- Covers the electrical contacts of a robot tool plate in transport and storage. Someone peels it off by hand, without tools, before service.
- Origin: centre of the contact field; heights from the housing's top face.
- The housing's top is 37 mm wide and runs from 13.5 mm in front of the origin to 22 mm behind it. In front and partly at the sides it is enclosed by a pocket 37.4 mm wide.
- Nothing may stand higher than 1 mm, the level of the plate's face.
- Contacts: tops at −0.1 mm, on a round boss 20 mm wide with its top at −0.5 mm and its foot at −2 mm.
- Round the boss is a recess 24 mm square, open to the right over 14 mm, where its floor lies at −3.5 mm at the housing's edge. Two screw heads, 4 mm wide with their tops at −0.4 mm, stand in it at (−9.5, −9.5) and (9.5, 9.5).
- 1,000 needed a year.

A cap that holds itself on and peels off by hand wants a soft, stretchy material, so it is moulded in TPE.

The cover is a plain plate 1 mm thick, level with the plate's face. It is as wide as the housing and 0.2 mm short at the front, where the pocket wall stands. Its underside clears the contacts by 0.1 mm.

The boss is the only thing to hold on to. A round skirt, 1.8 mm deep with a 1 mm wall, has a 19.7 mm bore and so stretches 0.3 mm over the boss, gripping about 1 mm of its height. Outside it measures 21.7 mm, or about 22 mm once stretched, and passes the screw heads with just over 0.4 mm to spare. A 0.2 mm chamfer on its lower edge helps it start.

A slit 1.5 mm wide through the skirt lets air out as the cap goes on; trapped air would push it off again. No tab is needed, as a finger gets under the plate at the recess's open side.

The part in CadQuery (millimetres):

```python
"""Dust cap. It is peeled off before the tool goes into service. Its skirt grips the block's boss, and a slit lets the air out."""

import cadquery as cq

PLAY = 0.2  # between the cover and the pocket's front wall; also the skirt's chamfer
BODY_H = 22
MODULE_W, MODULE_L = 37, 35.5
MODULE_Z, MODULE_H = 1, 20  # the housing's underside, from the plate's opposite face, and its height
MODULE_TOP = MODULE_Z + MODULE_H
CONTACT_Y = 13.5
BOSS_D = 20
CAP_T = BODY_H - MODULE_TOP  # the module's plain top is a dust cap for transport and storage
SKIRT_H, SKIRT_GRIP, VENT_W = 1.8, 0.3, 1.5

bore = (BOSS_D - SKIRT_GRIP) / 2
skirt = (
    cq.Workplane("XY")
    .circle(bore + CAP_T)
    .circle(bore)
    .extrude(-SKIRT_H)
    .faces("<Z")
    .edges()
    .chamfer(PLAY)
)
vent = cq.Workplane("XY", origin=(0, BOSS_D / 2, 0)).rect(VENT_W, BOSS_D).extrude(-SKIRT_H)
cap = (
    cq.Workplane("XY", origin=(0, (MODULE_L + PLAY) / 2 - CONTACT_Y, 0))
    .rect(MODULE_W, MODULE_L - PLAY)
    .extrude(CAP_T)
    .union(skirt.cut(vent))
)

result = cap
```
